- What it does: stops a 0.24 kg nut from sliding off its shipping sleeve, and comes off by hand without tools.
- Sleeve: 17 outside. The clip's groove is 1.6 wide with a 15.9 floor, and reaches 117 degrees to each side of the clip's centre line; past that it runs out into the plain sleeve.
- Nut: its end face is a ring that starts at a 22 mm mouth and ends at about 27. The clip has to catch on that ring.
- The nut can slide 9.3 mm before it strikes, which is 0.24 x 9.81 x 9.3 = 22 mJ.
- Room: within 22 mm of the sleeve's axis, so that the nut can lie on a flat.
- Put on and pulled off sideways, several times in its life.
- Quantity: 10,000 a year.

A part that must snap on, grip and come off by hand suits a single bent wire: 1.5 mm spring steel, formed in one plane, stress relieved and blackened.

- The two jaws are bent to 15.8 inside, so they press on the 15.9 groove floor.
- Past the jaws the wire closes to a 13.3 throat. Each side must spring out 1.3 mm to pass the groove floor, which holds the clip on.
- The legs then splay to nearly 20 apart, so they guide themselves over the 17 sleeve.
- Over the jaws the clip measures only 18.8 and would slip into the nut's 22 mouth. The loop, reaching 17.7 from the axis, and the splayed legs do the stopping.
- The loop reaches 9 mm beyond the sleeve, enough to grip.
- The tight bends have a 3 mm centre-line radius, 1.5 wires inside.

The energy needed to knock it out of the groove is still to be tested.

The model, in FreeCAD:

```python
"""Spring clip."""

from math import asin, cos, degrees, radians, sin

import FreeCAD as App
import Part
from FreeCAD import Vector

WIRE_D, BEND_R, LOOP_R, NECK_L, LEG_L = 1.5, 3, 4.7, 3.5, 5.4
JAW_END, LEG_BEND = 117, 58
GROOVE_D = 15.9
JAW_GRIP = 0.05  # the jaws press on the groove's floor
JAW_R = (GROOVE_D + WIRE_D) / 2 - JAW_GRIP
JAW_START = degrees(asin((LOOP_R + BEND_R) / (JAW_R + BEND_R)))
LOOP_X = (JAW_R + BEND_R) * cos(radians(JAW_START)) + NECK_L


def polar(center, radius, angle):
    """The point at this radius and angle around the center."""
    a = radians(angle)
    return center + Vector(radius * cos(a), radius * sin(a), 0)


def arc_points(center, radius, start, end):
    """Start, middle and end of an arc."""
    return [polar(center, radius, a) for a in (start, (start + end) / 2, end)]


def clip_path():
    """The wire's centre line from tip to tip; the loop points along +x."""
    origin = Vector(0, 0, 0)
    loop = arc_points(Vector(LOOP_X, 0, 0), LOOP_R, 0, 90)
    neck = [loop[-1], polar(loop[-1], NECK_L, 180)]
    throat_center = neck[-1] + Vector(0, BEND_R, 0)
    throat = arc_points(throat_center, BEND_R, -90, JAW_START - 180)
    jaw = arc_points(origin, JAW_R, JAW_START, JAW_END)
    splay_center = polar(origin, JAW_R + BEND_R, JAW_END)
    splay = arc_points(splay_center, BEND_R, JAW_END + 180, JAW_END + 180 - LEG_BEND)
    leg = [splay[-1], polar(splay[-1], LEG_L, JAW_END + 90 - LEG_BEND)]

    upper = [loop, neck, throat, jaw, splay, leg]
    lower = [[Vector(p.x, -p.y, 0) for p in reversed(s)] for s in reversed(upper)]
    edges = []
    for points in lower + upper:
        curve = Part.Arc(*points) if len(points) == 3 else Part.LineSegment(*points)
        edges.append(curve.toShape())
    return Part.Wire(edges), lower[0][0], lower[0][1] - lower[0][0]


path, tip, direction = clip_path()
profile = Part.Wire(Part.Circle(tip, direction, WIRE_D / 2).toShape())
clip = path.makePipeShell([profile], True, False)

result = clip
Part.show(result)
```
